For transport, the two folded propeller blades of each drone arm lie side by side above the arm's tube and must not swing or chafe. This piece ties them to the tube, 30 mm across, and must go on and off by hand without tools; measured from the tube's axis, the blades' middle plane is 74 mm up and their centres are 24 mm to one side and 21 mm to the other, the other way round on rotors of the opposite hand, and at this place each is about 24 mm wide, 2.3 mm thick and pitched by 8 to 9 degrees, with its tip some 30 to 50 mm further inboard. It gets wet and dusty, must not mark the blades, and 1,200 are needed a year.

The holder has to be soft, light and springy, so it is one moulded foam block, 20 mm thick along the arm. Every opening runs straight through in the direction of the mould's pull, with 1 degree of draft.

Below, a 29 mm bore grips the 30 mm tube. Its mouth narrows to 22 mm, so the foam snaps over the tube, and flares again at the bottom to lead it on.

Above, two closed slots of 36 x 9 mm, centred 22.5 mm to either side, take the blades with room for their pitch. Short upright slots above each leave tongues of foam just over the blade's back, which give way instead of marking it. Closed slots mean that the holder slides off inboard over the tips, about 50 mm, before it lifts off the tube; in return, no blade can jump out on the road. A window between tube and blades saves foam.

The model, in build123d:

```python
"""Blade holder, lying down: x runs across the arm, y up from the tube's axis, z along the arm. Y and Z in the names are the arm's own: across and up."""

from build123d import *

MOUNT_TOP = 19
MOTOR_H = 43
HUB_T = 8
BLADE_ROOT_T = 6
BLADE_WASHER = (6.2, 20, 1)
HOLDER_T = 20
HOLDER_W = 102
HOLDER_FOOT_W = 68
HOLDER_TOP, HOLDER_WAIST, HOLDER_BOTTOM = 93, 35, -25
HOLDER_GRIP, HOLDER_MOUTH = 29, 22
HOLDER_SLOT_Y, HOLDER_SLOT = 22.5, (36, 9)
HOLDER_WINDOW_Z, HOLDER_WINDOW = 27, (36, 9)


def outline(*corners, mode=Mode.ADD):
    """A polygon; a third number rounds that corner."""
    points = [c[:2] for c in corners]
    if sum(a[0] * b[1] - a[1] * b[0] for a, b in zip(points, points[1:] + points[:1])) < 0:
        points.reverse()
    with BuildSketch(mode=Mode.PRIVATE) as shape:
        Polygon(*points, align=None)
        for corner in corners:
            if len(corner) == 3:
                fillet(nearest(shape, corner[:2]), corner[2])
    add(shape.sketch_local, mode=mode)


def nearest(sketch, *points):
    return [sketch.vertices().sort_by_distance((*point, 0))[0] for point in points]


BLADE_LIFT = HUB_T + BLADE_WASHER[2] + BLADE_ROOT_T / 2
BLADE_Z = MOUNT_TOP + MOTOR_H + BLADE_LIFT

half, foot, mouth = HOLDER_W / 2, HOLDER_FOOT_W / 2, HOLDER_MOUTH / 2
with BuildPart() as holder:
    with BuildSketch():
        outline((-foot, HOLDER_BOTTOM, 6), (foot, HOLDER_BOTTOM, 6), (half, HOLDER_WAIST, 40), (half, HOLDER_TOP, 8), (0, HOLDER_TOP - 3, 200), (-half, HOLDER_TOP, 8), (-half, HOLDER_WAIST, 40))
        Circle(HOLDER_GRIP / 2, mode=Mode.SUBTRACT)
        outline((-mouth, 0), (-mouth, -13), (-mouth - 6, HOLDER_BOTTOM), (mouth + 6, HOLDER_BOTTOM), (mouth, -13), (mouth, 0), mode=Mode.SUBTRACT)
        with Locations((0, HOLDER_WINDOW_Z)):
            SlotOverall(*HOLDER_WINDOW, mode=Mode.SUBTRACT)
        with Locations((-HOLDER_SLOT_Y, BLADE_Z - 2.5), (HOLDER_SLOT_Y, BLADE_Z - 2.5)):
            SlotOverall(*HOLDER_SLOT, mode=Mode.SUBTRACT)
            with Locations((0, 6)), GridLocations(10, 0, 3, 1):  # fingers that press on the blade
                SlotOverall(10, 3.5, rotation=90, mode=Mode.SUBTRACT)
    extrude(amount=HOLDER_T, taper=1)

result = holder.part
```
